- Fixed thread for a pipette's setting screw, M10 x 0.75; it also steadies the frame in the handle. Datum: its underside, on the screw's axis.
- Frame: two arms, 5 mm wide, inner faces 8.4 mm left and right, on shoulders at 0. Cross pins, coiled spring pins of 1.5 x 10 mm, 9.95 mm out, 3.4 mm up.
- Handle's bore: 12.15 mm to each side, 13.1 mm to the rear.
- A tube of 13 mm bore and 15 mm outside comes down to 4.8 mm.
- Tip-release spring: 10.1 mm in front, inside 3.2 mm, seated at 2 mm, up to 5.4 N; its upper seat comes down to 16.3 mm.
- Tip-release straps: rear faces 9.4 mm in front, 6.6 mm apart. Above them a pad, rear face 12.35 mm in front, slides down past this piece and must not catch.
- Screw pushes up, 6.6 N. Its flange, a hexagon 12 mm across flats, stops against the underside; a tube that turns with it ends 0.3 mm below.
- Steam at 121 °C; 50,000 yearly.

Forces are small; position matters, because the screw's height is the dose. PPS-GF40 hardly moves in steam, and the 0.75 mm pitch can still be moulded on a core that unscrews.

A plate 2 mm thick fills the handle's bore at sides and rear and is forked over the arms with 0.08 mm each side. A flat at the rear, 12.5 mm from the axis, leaves 0.6 mm for the gate's vestige. Ears that rise 3 mm above it flank each arm, and the pins run through ear, arm and ear. The thread needs 7 mm, so it continues in a boss of 12.5 mm, narrowing to 11.8, which fits inside the descending tube.

In front, a tongue 6.1 mm wide reaches between the straps as the spring's seat. A peg, 2.8 mm at its foot, keeps the spring upright and ends 0.8 mm short of the upper seat. The tongue's upper half slopes at 25 degrees from the vertical, so the pad rides past its edge. A wider block, 0.25 mm behind the straps, backs them when the thumb pushes inwards.

The model, in CadQuery:

```python
"""Nut."""

import math
import cadquery as cq

DRAFT = 0.6
ROOM = [(13.5, 11.2, 11.2, 11.6, 2.2, 2.1), (29, 11.6, 11.9, 12.6, 2.4, 2.1), (50, 11.85, 12.35, 12.8, 2.4, 2.2),
        (70, 12.05, 12.6, 13, 2.4, 2.3), (92, 12.25, 12.8, 13.2, 2.4, 2.3), (118, 12.5, 13.05, 13.45, 2.4, 2.3)]
SIGHT_W = 6.6
LEAD = 0.75
TURNS = 18
OVERRUN = 0.6  # of the screw past its lowest and its highest setting, for the scatter of its stops
SCREW_D = 10
FLANGE_T = 1.5
SHELF = 26
ARM_IN = 8.4
LUG_OUT = 11.5
ARM_W = (9, 7, 5)  # the frame's arms step in twice on their way up; the last width is that at the nut
PLATE_T = 1.5
PLATE_FRONT = -7.7
PIN_D = 1.5
RING_PITCH = 6
DRUM_L = 9.8
END_FLOAT = 0.3
LAY_PIN_L = 8
COUNTER_Z = SHELF + PLATE_T
DRUM_Z = COUNTER_Z + 3 * RING_PITCH
GEAR_Z = DRUM_Z + DRUM_L + END_FLOAT
CUP_Z = GEAR_Z + LAY_PIN_L + END_FLOAT
LOW_STOP = CUP_Z + 1.1
SCREW_Z = LOW_STOP + TURNS * LEAD + OVERRUN
NUT_Z, NUT_T, NUT_L, EAR_H, NUT_PIN_L = SCREW_Z + FLANGE_T + OVERRUN, 2, 7, 5, 10
NUT_PIN_X, NUT_PIN_Z = (ARM_IN + LUG_OUT) / 2, 3.4
CAP_D = 18
PAD_Z = 83.5
SPRING_Y = -10.1
PAD_RAMP = 25
STRAP, STRAP_T = [(-9.7, 8), (-9.7, 36), (-11.2, 72), (-11.2, PAD_Z)], 1.8  # front of the straps, from the side
NUT_FLAT = 12.5


def section(half, front, back, full_front, full_back, grow=0):
    """The points of a rounded outline about the axis."""
    points = []
    for k in range(24):
        c, s = math.cos(t := math.radians(15 * k - 90)), math.sin(t)
        reach, full = (back + grow, full_back) if s > 0 else (front + grow, full_front)
        r = (abs(c) ** full + abs(s) ** full) ** (-1 / full)
        points.append(((half + grow) * r * c, reach * r * s))
    return points[21:] + points[:21]


def eased(rows):
    """The rows with their corners cut twice, so that a loft flows through them."""
    for _ in range(2):
        rows = [rows[0], *([p + f * (q - p) for p, q in zip(a, b)] for a, b in zip(rows, rows[1:]) for f in (0.25, 0.75)), rows[-1]]
    return rows


def row_at(rows, z):
    a, b = next((a, b) for a, b in zip(eased(rows), eased(rows)[1:]) if b[0] >= z)
    return [p + (q - p) * (z - a[0]) / (b[0] - a[0]) for p, q in zip(a, b)]


def bulkhead(level, thickness):
    """A plate that fills the handle's bore at a level, behind the ejector."""
    outline = section(*row_at(ROOM, level)[1:], grow=-0.02)
    return (
        cq.Workplane("XY")
        .spline(outline, periodic=True, parameters=list(range(25)), makeWire=True)
        .extrude(thickness)
        .intersect(
            cq.Workplane("XY", origin=(0, PLATE_FRONT, 0))
            .box(2 * CAP_D, NUT_FLAT - PLATE_FRONT, 3 * thickness, centered=(True, False, True))
        )
    )


nut = bulkhead(NUT_Z, NUT_T)

# seat of the ejector's spring; its upper half is a ramp that leads the pad past it
seat = cq.Sketch().rect(SIGHT_W - 0.5, 8.2).vertices().fillet(1)
nut = nut.union(
    cq.Workplane("XY", origin=(0, SPRING_Y + 2, 0)).placeSketch(seat).extrude(NUT_T / 2)
).union(
    cq.Workplane("XY", origin=(0, SPRING_Y + 2, NUT_T / 2)).placeSketch(seat).extrude(NUT_T / 2, taper=PAD_RAMP)
)

# backs the ejector's straps
nut = nut.union(
    cq.Workplane("XY", origin=(0, STRAP[-1][0] + STRAP_T + 0.25, 0))
    .box(12.4, 3, NUT_T, centered=(True, False, False))
    .edges("|Z")
    .fillet(0.6)
)

# ears, forked for the arms
nut = nut.union(
    cq.Workplane("XY", origin=(0, 0, NUT_T))
    .pushPoints([(-NUT_PIN_X, 0), (NUT_PIN_X, 0)])
    .rect(LUG_OUT - ARM_IN - 0.1, NUT_PIN_L)
    .extrude(EAR_H - NUT_T, taper=DRAFT)
).cut(
    cq.Workplane("XY")
    .pushPoints([(-ARM_IN - 2.4, 0), (ARM_IN + 2.4, 0)])
    .box(5, ARM_W[2] + 0.16, 30)
)

# threaded boss
nut = nut.union(
    cq.Workplane("XZ")
    .polyline([(0, NUT_T), (6.25, NUT_T), (6.18, NUT_L - 0.3), (5.9, NUT_L), (0, NUT_L)])
    .close()
    .revolve(360, (0, 0, 0), (0, 1, 0))
)

# post of the ejector's spring
nut = nut.union(
    cq.Workplane(obj=cq.Solid.makeCone(1.4, 1.15, 13.5, cq.Vector(0, SPRING_Y, NUT_T)))
)

nut = nut.cut(cq.Workplane("XY").circle(SCREW_D / 2).extrude(2 * CAP_D, both=True))
nut = nut.cut(
    cq.Workplane("XZ")
    .pushPoints([(side * NUT_PIN_X, NUT_PIN_Z) for side in (1, -1)])
    .circle(PIN_D / 2)
    .extrude(CAP_D, both=True)
)

result = nut
```
